Each wheel of a small robot overhangs its gearmotor. This part carries the wheel and takes torque from the gearhead; no weight or end knock may reach the gearhead's shaft.

Datum: the gearhead's output face, outwards positive.

- The shaft is 10 mm, 26 mm long, with a 3 × 18 mm key centred at 14.5 mm and 1.2 mm proud. A collar, 12 mm across, covers its first 3 mm.
- Two bearings, 17 × 26 × 5 mm, sit in one bore between stops at 2 and 33 mm. They need a little end float.
- The wheel's hub has a 12 H7 bore from 50 to 86 mm, with a keyway for a 4 × 4 × 20 mm key. An M5 screw clamps it from outside.

The floor pushes up with 80 N, at up to 87 mm. Torque is 2.5 N m, 5 N m at peak, at 45 rpm. Indoors, six a year.

The 80 N load bends the 12 mm seat most where its keyway begins, 34 mm from the load: 80 × 34 / 132 = 21 N/mm², so plain C45 is ample. Accuracy matters more than strength, because a socket out of line would bend the gearhead's shaft at every turn.

I turn the part, then grind both 17 mm journals and the 10.03 mm socket in one holding. A 19 mm collar spaces the bearings as far apart as the bore allows, less 0.3 mm of float. Reliefs beside it let the grinding wheel run out.

The socket's mouth opens at 60° to 14 mm. With all float used up, it is still 0.75 mm endways from the shaft's collar, so end knocks go into the bearings. The socket's keyway ends in a 4 mm cross hole that takes the broach's chips.

The hub's seat ends 0.5 mm short of the hub, so the M5 screw pulls the hub against the shoulder. The outer keyway is 2.5 mm deep.

The part in CadQuery (millimetres):

```python
"""Axle. The gearhead's shaft is keyed into its inner end, the hub on its outer end.

z = 0 is the axle's inner end, 2.3 mm outward of the gearhead's output face; z points outward.
Sizes whose names end in _AT are measured along the axle from the robot's centre.
"""

from math import radians, tan
import cadquery as cq

INNER_ROW_AT, OUTER_ROW_AT = 174, 212
CARRIER_T = 8
HUB_BORE = 12
HUB_PILOT_L = 3
HUB_L = OUTER_ROW_AT - INNER_ROW_AT - CARRIER_T
HUB_AT = INNER_ROW_AT + CARRIER_T / 2
HUB_KEY = (4, 20, 2.5, 1.8)  # DIN 6885: width, length, depth in the shaft and in the hub
TAP_DRILL = {4: 3.3, 5: 4.2}
AXLE_THREAD = (13, 16)
LEAD_IN, EDGE, FIT = 0.5, 0.3, 0.03
GEARMOTOR_AT = 125
GEARHEAD_PILOT_L = 2
OUTPUT_D = 10
OUTPUT_KEY = (3, 18, 1.8, 1.4)  # DIN 6885
BEARING_BORE = 17
BEARING_W = 5
BEARING_PLAY = 0.3
HOUSING_L = 35
HOUSING_LIP = 2
AXLE_AT = GEARMOTOR_AT + GEARHEAD_PILOT_L + BEARING_PLAY
OUTER_BEARING = GEARMOTOR_AT + HOUSING_L - HOUSING_LIP - BEARING_W - AXLE_AT
JOURNAL_D, COLLAR_D, NECK_D = BEARING_BORE + 0.005, 19, 16  # journals k5
RELIEF_W, RELIEF_D = 1.1, 16.5
AXLE_SEAT = HUB_AT - HUB_PILOT_L - AXLE_AT
AXLE_L = AXLE_SEAT + HUB_L + 2 * HUB_PILOT_L - 0.5
AXLE_KEY = AXLE_SEAT + 13
SOCKET_D = OUTPUT_D + FIT  # ground in one holding with the journals; its play is more than they run out
SOCKET_DEPTH, SOCKET_MOUTH, SOCKET_KEYWAY, RUN_OUT_D = 25, 2, 22, 4  # the keyway ends in a cross hole for the chips
MOUTH_ANGLE = 60  # the socket's mouth stays clear of the collar on the gearhead's shaft, so the bearings take all end thrust
MOUTH_DEPTH = SOCKET_MOUTH / tan(radians(MOUTH_ANGLE / 2))


def tapped_hole(d, thread, drilled):
    """The room of a blind tapped hole, from z = 0 down."""
    core = TAP_DRILL[d] / 2
    return (
        cq.Workplane("XZ")
        .polyline([(0, 0), (d / 2, 0), (d / 2, -thread), (core, -thread), (core, -drilled), (0, -drilled - core / tan(radians(59)))])
        .close()
        .revolve(360, (0, 0, 0), (0, 1, 0))
    )


SEAT_R = (HUB_BORE - FIT) / 2
SEAT_FILLET = 0.4

journal, collar, relief, socket = JOURNAL_D / 2, COLLAR_D / 2, RELIEF_D / 2, SOCKET_D / 2
axle = (
    cq.Workplane("XZ")
    .moveTo(0, AXLE_L)
    .lineTo(SEAT_R - LEAD_IN, AXLE_L)
    .lineTo(SEAT_R, AXLE_L - LEAD_IN)
    .lineTo(SEAT_R, AXLE_SEAT + SEAT_FILLET)
    .tangentArcPoint((SEAT_FILLET, -SEAT_FILLET), relative=True)
    .polyline([
        (NECK_D / 2, AXLE_SEAT), (NECK_D / 2, OUTER_BEARING + BEARING_W + 2), (journal, OUTER_BEARING + BEARING_W + 1),
        (journal, OUTER_BEARING + RELIEF_W), (relief, OUTER_BEARING + RELIEF_W), (relief, OUTER_BEARING), (collar, OUTER_BEARING),
        (collar, BEARING_W), (relief, BEARING_W), (relief, BEARING_W - RELIEF_W), (journal, BEARING_W - RELIEF_W),
        (journal, EDGE), (journal - EDGE, 0), (socket + SOCKET_MOUTH, 0), (socket, MOUTH_DEPTH), (socket, SOCKET_DEPTH),
        (0, SOCKET_DEPTH + socket / tan(radians(59))),
    ], includeCurrent=True)
    .close()
    .revolve(360, (0, 0, 0), (0, 1, 0))
)

socket_keyway = cq.Workplane("XY").box(OUTPUT_D / 2 + OUTPUT_KEY[3], OUTPUT_KEY[0], SOCKET_KEYWAY, centered=(False, True, False))
run_out = cq.Workplane("YZ", origin=(0, 0, SOCKET_KEYWAY)).circle(RUN_OUT_D / 2).extrude(collar)
hub_keyway = (
    cq.Workplane("YZ", origin=(HUB_BORE / 2 - HUB_KEY[2], 0, AXLE_KEY))
    .slot2D(HUB_KEY[1], HUB_KEY[0], 90)
    .extrude(HUB_BORE)
)

result = (
    axle
    .cut(socket_keyway)
    .cut(run_out)
    .cut(hub_keyway)
    .cut(tapped_hole(5, *AXLE_THREAD).translate((0, 0, AXLE_L)))
)
```
